A camera's wiring is drawn into its curved tubular arm through a 12 mm hole, which then needs a cover that sheds rain and knocks.

The arm is 36 mm outside and bends in an upright plane on a centre-line radius of 142 mm. The hole is on the inside of the bend, facing down. Datum: the arm's centre line at the hole, with depth measured from there toward the bend's centre. M2.5 threads are in the arm's 2.5 mm wall, 18 mm before and after the hole, parallel to its axis. The screws are 12 mm long under the head.

Slack wiring may stand 6 mm out of the hole. The cover comes off for repairs. Only 12 are wanted each year.

The seat is part of a torus, awkward to mill and not worth a mould at 12 a year. Printed in PA12 powder, it comes out to shape with no tooling.

The body is a smooth oval, about 71 × 28 mm where it wraps the arm (the bend cuts off the rest of the 82 mm drawn) and 54 × 12 mm at its outer face, so that hands and cables slide off it. It stands 10.5 mm out from the arm. A 12 mm pocket continues the arm's hole to 25.5 mm depth. That gives the slack wiring 7.5 mm beyond the arm's surface and leaves a 3 mm floor.

The screws set the height. With their heads at 28.5 mm depth, 12 mm screws just pass through the arm's wall and use its full 2.5 mm of thread, but barely reach into the wiring's space. Their holes are 2.9 mm.

Fitted dry, the cover would let rain in. Its seat has the arm's own radius, with no room for a gasket, and a printed seat doesn't close tightly enough to stop water creeping in. The screw holes lead through the arm's wall too, and water in the arm runs down to the electronics at its lower end. So the cover is fitted with a bead of neutral-cure silicone right round the edge of its seat and a dab under each screw head. The screws are tightened while it is wet, so that the bead squeezes out thin and they keep their full thread. The silicone is cut for repairs and then renewed.

The part in CadQuery (millimetres):

```python
"""Arm blister."""

import cadquery as cq

THREAD = {2.5: (0.45, 2.9, 4.5, 2), 3: (0.5, 3.4, 5.5, 2.5), 4: (0.7, 4.5, 7, 3), 5: (0.8, 5.5, 8.5, 4), 8: (1.25, 9, 13, 6)}
ARM_D = 36
ARM_BEND = 142
BLISTER_DEPTH = 28.5
BLISTER_SCREWS = (-18, 18)
DRAW_HOLE = 12


def bore(places, d, depth):
    return cq.Workplane("XY").pushPoints(places).circle(d / 2).extrude(-depth)


def clear(places, m, depth):
    return bore(places, THREAD[m][1], depth)


sections = [
    cq.Workplane("XY", origin=(0, 0, z)).slot2D(long, wide).val()
    for z, long, wide in ((-BLISTER_DEPTH, 54, 12), (-BLISTER_DEPTH + 5, 70, 22), (-12, 82, 28))
]
blister = cq.Workplane(obj=cq.Solid.makeLoft(sections))
arm = (
    cq.Workplane("XY", origin=(0, 0, -ARM_BEND))
    .moveTo(ARM_BEND, 0)
    .circle(ARM_D / 2)
    .revolve(360, (0, 0, 0), (0, 1, 0))
)

result = (
    blister
    .cut(arm)  # bedded in neutral-cure silicone, as are the screw heads
    .cut(bore([(0, 0)], DRAW_HOLE, BLISTER_DEPTH - 3))
    .cut(clear([(x, 0) for x in BLISTER_SCREWS], 2.5, 40))
)
```
